- Turning housing of a motor that drives a propeller directly: up to 3,200 rpm, 47 N·m, 690 N of thrust.
- Datum: z up from the shaft's collar, on which it sits.
- Shaft: 30 mm. A spacer clamps the bell down at z 16.
- Magnet ring: 214 mm outside, from z 38 to 66, with four radial M3 threads at mid-height.
- Propeller: hangs below on six tubular posts of 14 mm with M8 bolts through them, on a 75 mm circle.
- Fixed parts inside: the stator's carrier from z 28 up; the windings from z 31 up, within 98 mm radius.
- Fixed parts outside: the motor mount at z 84; arm plates 125 mm from the axis, from z 41 up.
- Cooling air has to pass through.
- Eight a year.

Everything here runs about one axis, so the bell is turned from 7075-T6, then drilled and milled. The alloy keeps the rotor light and holds threads well.

A boss, 100 mm across and 16 mm thick, is clamped on the shaft and carries the propeller. Each post sits in a seat 4 mm deep, which leaves 12 mm of M8 thread above it. Beyond the boss the floor thins to 5 mm, with six 38 mm holes for air.

The rim is 220 mm outside, which stays inside the arm plates. The magnet ring drops onto a ledge at z 38, with 0.1 mm for adhesive and 2.9 mm of wall around it. 47 N·m at 107 mm radius is 440 N over 188 cm² of bond, only 0.02 MPa. Four countersunk M3 screws hold the ring if the bond lets go, and their heads stay within the wall.

The part in OpenSCAD (millimetres):

```openscad
// Motor bell. The shaft's collar, z 0 in the brief, lies at z 34 here.

$fn = 96;

BOND = 0.1;
CLEAR_3 = 3.4;
LEAD_IN = 0.5;
HUB_PCD = 75;
BELL_VENTS = [79, 38];
SHAFT_D = 30;  // ISO 15 size 206
BELL_R = 110;
BOSS_Z = 34;
BELL_Z = 45;
BELL_FLOOR = 50;
BELL_TOP = 102;
STATOR_Z = 73;
STACK = 26;
YOKE_R = 107;
HUB_D = 100;
HUB_POST_D = 14;
POST_SEAT = 4;
COUNTERSINK = 6.72;
EPS = 0.01;

// Corners [r, z] or [r, z, chamfer]
BELL = [
    [SHAFT_D / 2 + 0.025, BOSS_Z, 1],
    [HUB_D / 2, BOSS_Z, LEAD_IN],
    [HUB_D / 2 + 6, BELL_Z],
    [BELL_R, BELL_Z, 2],
    [BELL_R, BELL_TOP, LEAD_IN],
    [YOKE_R + BOND, BELL_TOP, LEAD_IN],
    [YOKE_R + BOND, STATOR_Z - 1],
    [YOKE_R - 1.5, STATOR_Z - 1],
    [YOKE_R - 1.5, BELL_FLOOR, 2],
    [SHAFT_D / 2 + 0.025, BELL_FLOOR, LEAD_IN]
];

function point(corner) = [corner[0], corner[1]];

function toward(from, to, distance) = from + (to - from) * distance / norm(to - from);

// The plain points of a profile whose corners may carry a chamfer.
function chamfered(profile) =
    let (n = len(profile))
    [
        for (i = [0 : n - 1])
            let (
                before = point(profile[(i + n - 1) % n]),
                here = point(profile[i]),
                after = point(profile[(i + 1) % n])
            )
            each len(profile[i]) == 3
                ? [toward(here, before, profile[i][2]), toward(here, after, profile[i][2])]
                : [here]
    ];

module round_about(radius, count = 6, first = 0) {
    for (k = [0 : count - 1])
        rotate([0, 0, first + 360 * k / count])
            translate([radius, 0, 0])
                children();
}

module bore(d, z0, z1) {
    translate([0, 0, z0])
        cylinder(d = d, h = z1 - z0);
}

// A 90 degree countersunk hole, down from z 0.
module countersunk_hole(d, sink_d, depth) {
    translate([0, 0, -depth])
        cylinder(d = d, h = depth + EPS);
    translate([0, 0, -sink_d / 2])
        cylinder(r1 = 0, r2 = sink_d / 2 + EPS, h = sink_d / 2 + EPS);
}

difference() {
    rotate_extrude($fn = 360)
        polygon(chamfered(BELL));

    round_about(BELL_VENTS[0])
        bore(BELL_VENTS[1], BOSS_Z - EPS, BELL_FLOOR + EPS);

    // Hub bolts and the seats of their posts
    round_about(HUB_PCD / 2, first = 30) {
        bore(8, BOSS_Z - EPS, BELL_FLOOR + EPS);
        bore(HUB_POST_D, BOSS_Z - EPS, BOSS_Z + POST_SEAT);
    }

    // Yoke screws
    round_about(BELL_R, count = 4, first = 45)
        translate([0, 0, STATOR_Z + STACK / 2])
            rotate([0, 90, 0])
                countersunk_hole(CLEAR_3, COUNTERSINK, BELL_R - YOKE_R + 1);
}
```
